Rear wall of the battery box under a cargo drone.

- Datum: middle of the box, at the top of its floor; mm.
- Two upright posts carry it. They have M3 threads at x ±111, at heights 35 and 121, and stand 156 high.
- The side walls' outer faces lie at x ±116. Their rear edges are flush with the posts' rear faces and should be covered.
- The hub's plate is 181 above the floor. Warm air should escape below it.
- The battery stops on its own rails, 7 short of this wall, so the wall only keeps out rain, dirt and fingers.
- A chafed battery must not find a conductor here.
- Mass counts. 100 a year.

With no load to carry, the wall can be thin, but it mustn't conduct. Phenolic laminate insulates, stays flat and is stiff enough at 2 mm, so no ribs or folded edges are needed. At 100 a year a flat panel routed from sheet costs no tooling.

It is 232 mm wide, which carries it over the side walls' edges and closes both corners without extra strips. It is 171 mm high, 15 mm higher than the posts, and so leaves a gap of 10 mm under the hub's plate for warm air. That gap serves as the vent, so the panel itself has none. A panel level with the posts would leave 25 mm, and let fingers in over the top edge. A gap of 10 mm is too narrow for a 12 mm test finger, and warm air still escapes along the whole width.

Four 3.2 mm holes match the posts' threads. They lie 5 mm from the side edges, enough for screws that only hold the panel on.

CAD program (build123d, mm):

```python
"""Box back, drawn flat: x runs across the box, y is the height above its floor, and z goes through the panel."""

from build123d import *

PLATE_T = 3
PLATE_HOLE = 3.2
FLOOR_Z = 281
BOX_X = 114
BELLY_Z = 465  # underside of the hub's plate
BACK_GAP = 10  # lets warm air out, but no finger in
PANEL_T = 2
POST_T = 6
BOX_Z = FLOOR_Z + PLATE_T
POST_X = BOX_X - POST_T / 2
POST_FACE_HOLES = (35, 121)
BACK_HOLES = [(s * POST_X, BOX_Z + z) for s in (-1, 1) for z in POST_FACE_HOLES]

with BuildPart() as back:
    Box(2 * (BOX_X + PANEL_T), BELLY_Z - BACK_GAP - BOX_Z, PANEL_T, align=(Align.CENTER, Align.MIN, Align.MIN))
    with Locations([(x, z - BOX_Z) for x, z in BACK_HOLES]):
        Hole(PLATE_HOLE / 2)

result = back.part
```
